The top bearing of a grill's skewer hangs from a post by an L-shaped arm. This part is the leg that leaves the post; 25 a year are needed.

Requirements, measured from the post's front face on the leg's centre line:
- The post is 60 mm square. The centre line lies 25 mm below its top.
- At 330 mm the leg meets the second leg, a 50 mm square tube, at a right angle in a 45-degree mitre.
- The skewer's bearing is 390 mm to the side of the post's axis and 167 mm below the centre line. It takes 150 N in any horizontal direction.
- A guide bracket is welded on top, 212 mm from the post, and brings up to 150 N sideways.
- Everything is joined by welding. Fat vapour, heat and washing.

With a 50 mm square tube waiting at the mitre, the same outside size lets all four walls meet edge to edge. So this is 50 x 50 mm 304 tube, sawn square at the post and at 45 degrees at the corner, 330 mm along its centre line.

A 2 mm wall is enough. A 150 N push along the leg bends it at the post by 150 x (390 + 167) = 84 N m, taking both directions together. On a section modulus of 5,800 mm³ that is 14 MPa. A sideways push on bearing and bracket together comes to about the same.

The closed section also resists the twist from the bearing hanging below, which an angle or flat bar would do poorly. Two saw cuts are the whole job; there are no holes.

CAD program (FreeCAD, mm):

```python
"""Top arm rear."""

import FreeCAD as App
import Part
from FreeCAD import Vector

FRAME_REAR = 375
SKEWER_Y = 45
POST = 60
POST_Y = FRAME_REAR + POST / 2
TOP_ARM = 50


def tube_radius(wall):
    return wall + 1 if wall > 2 else wall


def upright_edges(shape):
    return [e for e in shape.Edges if e.BoundBox.ZLength > 1]


def box_section(w, h, wall, length):
    outer = Part.makeBox(w, h, length, Vector(-w / 2, -h / 2, 0))
    outer = outer.makeFillet(tube_radius(wall), upright_edges(outer))
    inner = Part.makeBox(w - 2 * wall, h - 2 * wall, length,
                         Vector(-w / 2 + wall, -h / 2 + wall, 0))
    if wall > 2:
        inner = inner.makeFillet(1, upright_edges(inner))
    return outer.cut(inner)


def mitred_arm(length):
    """Tube of the top arm; the mitre passes through the origin."""
    tube = box_section(TOP_ARM, TOP_ARM, 2, length + TOP_ARM)
    tube.translate(Vector(0, 0, -TOP_ARM))
    size = 2 * TOP_ARM
    below = Part.Face(Part.makePolygon([
        Vector(-size, -TOP_ARM, -size),
        Vector(size, -TOP_ARM, -size),
        Vector(size, -TOP_ARM, size),
        Vector(-size, -TOP_ARM, -size),
    ])).extrude(Vector(0, 2 * TOP_ARM, 0))
    return tube.cut(below)


result = mitred_arm(POST_Y - POST / 2 - SKEWER_Y)
Part.show(result)
```
